Fitters renew the main seal of a vacuum butterfly valve by taking off this ring, which keeps an O-ring on the rim of the swinging disc. Distances count forward from the stem's axis.

- Disc: a spigot of Ø117.9 up to 17 mm, a flat shoulder at 14.4 mm, and six M4 threads on Ø130.
- O-ring: 5.3 mm cord on a Ø138.3 floor, centred 10.8 mm ahead. The disc's wall behind it is at 8.4 mm and Ø145.
- Gas rushing past as the valve opens must not pull the cord out, yet the cord must stand clear to seal.
- The ring swings inside a spherical seat of R74.5 about the stem's axis. Shut, it may not pass 17.5 mm ahead.
- Hand tools only.
- Air or dry gas at −30 to +150 °C, down to 1.3 x 10⁻⁵ Pa.
- 3,000 are needed a year.

A lip does the holding. It reaches 1.5 mm back from the shoulder, to 12.9 mm, and leaves a mouth of 12.9 − 8.4 = 4.5 mm for a 5.3 mm cord. The lip's tip starts at a radius of 72.5 mm, outside the cord's centre at 71.8, so the cord's widest part is held behind the lip and its edge still projects to seal. The lip's inner face slopes at 45°, like half a dovetail.

The outside is Ø145.6 with a bevel to Ø140.6 at the front. A square front corner would swing at √(72.8² + 17²) = 74.8 mm and strike the R74.5 seat. With the bevel, the farthest point swings at 74.0.

The clamping part is 2.6 mm thick, enough to sink six M4 countersunk heads flush. The bore is 118, which leaves 0.1 mm on the spigot, and the ring bottoms on the shoulder, so tightening cannot change the groove's width.

I turn it from 304 hollow bar, which wastes little on so thin a ring and needs no coating in vacuum.

The part in CadQuery (millimetres):

```python
"""Clamp ring."""

import math
import cadquery as cq

SINK = {4.5: 8.96, 5.5: 11.2}  # ISO 10642 heads, by clearance hole


def polar(radius, angle):
    return radius * math.cos(math.radians(angle)), radius * math.sin(math.radians(angle))


def circle_of(d, count, start=0):
    return [polar(d / 2, start + 360 * k / count) for k in range(count)]


DISC_FRONT = 17
SPIGOT_D = 118
RING_D, RING_SEAT, RING_BEVEL = 145.6, 14.4, 2.5
RING_LIP, LIP_LAND = 1.5, 0.3  # half a dovetail, which closes outside the cord's centre
RING_HOLES = circle_of(130, 6)
RING_HOLE_D = 4.5

LIP_TIP = RING_SEAT - RING_LIP
RING_INSIDE = [(SPIGOT_D / 2, DISC_FRONT), (SPIGOT_D / 2, RING_SEAT + 0.8), (SPIGOT_D / 2 + 0.8, RING_SEAT), (RING_D / 2 - LIP_LAND - RING_LIP, RING_SEAT),
               (RING_D / 2 - LIP_LAND, LIP_TIP)]
RING_OUTSIDE = [(RING_D / 2, LIP_TIP), (RING_D / 2, LIP_TIP + 0.6), (RING_D / 2 - RING_BEVEL, DISC_FRONT)]

ring = (
    cq.Workplane("XZ")
    .polyline(RING_INSIDE + RING_OUTSIDE)
    .close()
    .revolve(360, (0, 0, 0), (0, 1, 0))
    .copyWorkplane(cq.Workplane("XY", origin=(0, 0, DISC_FRONT)))
    .pushPoints(RING_HOLES)
    .cskHole(RING_HOLE_D, SINK[RING_HOLE_D], 90)
)

result = ring
```
